Each flank of a survey drone has a panel near the tail, between two decks. One carries the emergency stop button, the other a buzzer. Both units have the same body, and one panel design should serve both flanks.

Requirements, seen from outside, from the midpoint of the panel's two 3.4 mm holes in the lower deck:

- The holes are 64 mm apart. The decks are 1.5 mm thick with 68 mm between them; the upper has matching 3.6 mm holes and is fitted last. It must not rest on the panel.
- The unit's axis is 14 mm to the left and 50 mm up. It has an M12 thread, a 14 mm flange outside, and a nut 14 mm across flats inside.
- A thumb presses the button hard.
- Warm air leaves through at least 50 mm² of free way; drizzle stays out.
- 120 pieces a year.

A thumb's push decides the sheet: 2.5 mm of PA12, held at both sides by 6 mm pillars. A hard push, taken as 50 N, acts 18 mm from one pillar and 46 mm from the other, and bends the sheet with 50 x 18 x 46 / 64 = 647 N mm. Beside the unit's hole 55 mm of height is left. There a sheet of 1.4 mm would have a section modulus of 55 x 1.4² / 6 = 18 mm³. That makes 36 MPa even if the whole height helps, and sintered PA12 breaks at about 48; such a sheet also gives by some 5 mm. At 2.5 mm the modulus is 55 x 2.5² / 6 = 57 mm³, which brings 11 MPa and about 1 mm. Sintering suits 120 a year, and makes the baffle in the same piece without a tool.

The unit passes through a 12.2 mm hole, and its flange and nut clamp the sheet. The vents take the other half of the panel, so that the nut can turn freely: three slots of 3 x 42 mm, 8 mm apart, the nearest centred 4 mm right of the middle.

Behind the slots is a box with 1 mm walls and a 3 mm gap, open only at the top, 4 mm above the slots. It leaves 20 x 3 = 60 mm² for air. Drizzle that passes the slots runs down the box to a floor level with their lower ends, and back out through them. From a box open at the bottom it would drip onto the lower deck, inside the panel.

Each pillar is screwed from below into a 2.3 mm pilot. A 3 mm peg locates it above with 0.6 mm of play, and the pillar ends 0.4 mm short, so the upper deck never rests on it. Nothing depends on which way the nose points, so the same piece fits either flank.

CAD program (FreeCAD, mm):

```python
"""Switch panel. The origin is the middle of the sheet, 34 mm above the lower deck's upper face; seen from outside, x runs right, y up and z towards the viewer."""

import math
import FreeCAD as App
import Part
from FreeCAD import Vector

DECK_T = 1.5
FRAME_H = 68
PILOT = 2.3
PILLAR_D = 6
PEG_D = 3
WALL_PLAY = 0.4
PANEL_HALF = 32
VENT, BAFFLE_GAP = (3, 42), 3
BUTTON_AT, PANEL_HOLE = (-14, 16), 12.2
LEAD_IN = 0.4
SKIN = 2.5  # for a thumb's hard push on the button


def pad(x, y, z, w, h, amount, r=0):
    """A block centred on (x, y), rising from z, with its upright edges rounded by r."""
    block = Part.makeBox(w, h, amount, Vector(x - w / 2, y - h / 2, z))
    if r:
        block = block.makeFillet(r, [e for e in block.Edges if e.BoundBox.ZLength > amount / 2])
    return block


def turned(corners, x):
    """A profile of (radius, height) revolved about the upright axis at x."""
    # the profile starts towards the middle of the wall, so the seam is buried in it
    points = [Vector(x - math.copysign(radius, x), height, 0) for radius, height in corners]
    profile = Part.Face(Part.makePolygon(points + points[:1]))
    return profile.revolve(Vector(x, 0, 0), Vector(0, 1, 0), 360)


def wall(half, thickness, vents=()):
    """A wall between the decks, facing +z. Each pillar is screwed to the lower deck and only pegged in the upper one, with play, so it neither props the deck nor rattles."""
    sheet = pad(0, 0, -thickness / 2, 2 * half, FRAME_H - 2 * WALL_PLAY, thickness)
    top, r, peg = FRAME_H / 2, PILLAR_D / 2, PEG_D / 2
    pillars, holes = [], []
    for x in (half, -half):
        pillars.append(turned([(0, -top), (r - LEAD_IN, -top), (r, LEAD_IN - top), (r, top - WALL_PLAY), (peg, top - WALL_PLAY), (peg, top + DECK_T - LEAD_IN), (peg - LEAD_IN, top + DECK_T), (0, top + DECK_T)], x))
        holes.append(Part.makeCylinder(PILOT / 2, 9, Vector(x, -top, 0), Vector(0, 1, 0)))
    body = sheet.multiFuse(pillars).removeSplitter()
    for hole in holes:
        body = body.cut(hole)
    if vents:  # behind them a baffle, open above; its floor is level with their lower ends, so that rain runs back out
        for x in vents:
            body = body.cut(pad(x, 0, -thickness, *VENT, 2 * thickness, r=1.4))
        back, middle, wide = -thickness / 2, sum(vents) / len(vents), vents[-1] - vents[0] + VENT[0] + 1
        baffle = pad(middle, 1.5, back - BAFFLE_GAP - 1, wide + 2, VENT[1] + 5, BAFFLE_GAP + 1)
        baffle = baffle.cut(pad(middle, 2.5, back - BAFFLE_GAP, wide, VENT[1] + 5, BAFFLE_GAP))
        body = body.fuse(baffle).removeSplitter()
    return body


panel = wall(PANEL_HALF, SKIN, (4, 12, 20))
panel = panel.cut(Part.makeCylinder(PANEL_HOLE / 2, 2 * SKIN, Vector(*BUTTON_AT, -SKIN)))

result = panel
Part.show(result)
```
